- Closes the rear of a drone's tilting camera block and traps the camera module inside.
- Datum: the tilt axis; y is up and z points ahead.
- Housing: open rear face at z = -2.8. Outside 13.7 mm wide, from y = -12 to 3.25; walls 1.15 mm, so the cavity is 11.4 mm wide.
- Screw boss in the housing at y = -9.6, for one 1.4 x 5 mm screw from behind.
- Module: 8 x 8 x 2.4 mm, centred at y = -2.9, its back level with the housing's rear face. Its lens barrel, 6.5 mm across, sits in a 6.6 mm bore of the housing. Its flat lead, under 6.5 mm wide, leaves backward at y = -0.3.
- Stop: at 45° of tilt a rib of the body meets this piece's lower rear edge, expected at y = -12, z = -3.95.
- Moved by thumb; 100,000 a year.

The rear face of the housing and the stop's position leave 3.95 - 2.8 = 1.15 mm for the plate, the same as the housing's walls. ABS is stiff enough at that thickness for a thumb's push against the stop.

The housing's bore holds the lens barrel to 0.05 mm all round, which centres the picture. But the module is 8 mm wide in an 11.4 mm cavity and could turn about its lens, setting the picture aslant. Two guides on the plate fill the space: each is 1.54 mm wide, 9 mm long and 1.5 mm high, with 0.08 mm to the module and 0.08 mm to the wall. They keep the module from turning and line up the plate, so a single screw at the bottom is enough.

A rounded slot of 6.5 x 1.2 mm lets the flat lead straight out. The screw hole is 1.6 mm, clear of the thread.

Everything stands on one flat face, so the mould parts there and has no slide.

The model, in CadQuery:

```python
"""Camera back."""

import cadquery as cq

BELLY = -12
SMALL_CLEAR = 1.6
CAMERA_W = 13.7
CAMERA_TOP = 3.25
LENS_Z = -2.9
CAMERA_BACK, CAMERA_WALL, CAMERA_SCREW_Z = 2.8, 1.15, -9.6
SENSOR = 8
FLAT_LEAD_Z = LENS_Z + 2.6
FLAT_LEAD_SLOT = (6.5, 1.2)
GUIDE_L = 9

inner, beside, back = CAMERA_W / 2 - CAMERA_WALL - 0.08, SENSOR / 2 + 0.08, -CAMERA_BACK - CAMERA_WALL

plate = (
    cq.Workplane("XY", origin=(0, (CAMERA_TOP + BELLY) / 2, back))
    .rect(CAMERA_W, CAMERA_TOP - BELLY)
    .extrude(CAMERA_WALL)
    .edges("|Z")
    .fillet(0.3)
)

guide_x, guide_y = (inner + beside) / 2, CAMERA_TOP - CAMERA_WALL - GUIDE_L / 2 - 0.1
guides = (
    cq.Workplane("XY", origin=(0, 0, -CAMERA_BACK))
    .pushPoints([(guide_x, guide_y), (-guide_x, guide_y)])
    .rect(inner - beside, GUIDE_L)
    .extrude(1.5)
    .edges("|Z")
    .fillet(0.3)
)

slot = (
    cq.Workplane("XY", origin=(0, FLAT_LEAD_Z, back))
    .slot2D(*FLAT_LEAD_SLOT)
    .extrude(CAMERA_WALL)
)
screw_hole = (
    cq.Workplane("XY", origin=(0, CAMERA_SCREW_Z, back))
    .circle(SMALL_CLEAR / 2)
    .extrude(CAMERA_WALL)
)

result = plate.union(guides).cut(slot).cut(screw_hole)
```
